The spring mechanism of a circuit breaker is built between upright steel plates, drawn together by M8 tie rods. This piece goes over a tie rod and keeps two of the plates apart.

- The plates' facing sides are 145 mm apart. Each plate is 5 mm thick.
- Each tie rod passes through a 12 mm hole in every plate. These holes are bored together with the bearing seats, and the seats must line up again when the plates are assembled.
- From the far side of one plate, a neighbouring piece reaches 2 mm into the same hole.
- At two of the six places the piece also stops a hand lever, 113 mm from one plate. A pull of 250 N at 178 mm from the lever's pivot meets it at 79 mm.
- Indoors, lightly greased surroundings.
- 3,000 a year.

An M8 rod in a 12 mm hole cannot line anything up. The spacer does it instead: a turned spigot of 11.94 mm at each end enters the plate's hole with 0.06 mm of play. As the holes were bored with the bearing seats, the seats come back into line.

Each spigot is 2 mm long. With the neighbour's 2 mm from the other side, 1 mm of the 5 mm plate stays free, so both shoulders seat.

The body is 16 mm across with a 9 mm bore for the rod, and 145 mm long between shoulders. It leaves a shoulder 2 mm wide round each hole.

As a stop it takes 250 x 178 / 79 = 563 N. That bends it with 563 x 113 x 32 / 145 = 14,000 N mm, or 39 MPa, even without help from the rod inside.

Free-cutting steel suits a piece that is all lathe work; it is blackened.

CAD program (CadQuery, mm):

```python
"""Long spacer."""

import cadquery as cq

CLEAR = {3: 3.4, 4: 4.5, 5: 5.5, 6: 6.6, 8: 9, 10: 11, 12: 13.5, 16: 17.5}  # ISO 273
RUN = 0.06
PLATE_T = 5
MID_X = 5
RIGHT_X = 155
BAY_X = MID_X + PLATE_T
SPACER_D = 16
TIE_HOLE = 12
TIE_SPIGOT = 2


def rod(d, z0, z1, edge=0.5):
    """A plain rod with chamfered ends."""
    return (
        cq.Workplane("XY", origin=(0, 0, z0))
        .circle(d / 2)
        .extrude(z1 - z0)
        .faces("<Z or >Z")
        .edges()
        .chamfer(edge)
    )


length = RIGHT_X - BAY_X
d = SPACER_D

tube = (
    cq.Workplane("XY")
    .circle(d / 2)
    .extrude(length)
    .union(rod(TIE_HOLE - RUN, -TIE_SPIGOT, length + TIE_SPIGOT, 0.3))
    .faces(">Z")
    .workplane()
    .hole(CLEAR[8])
)

result = tube
```
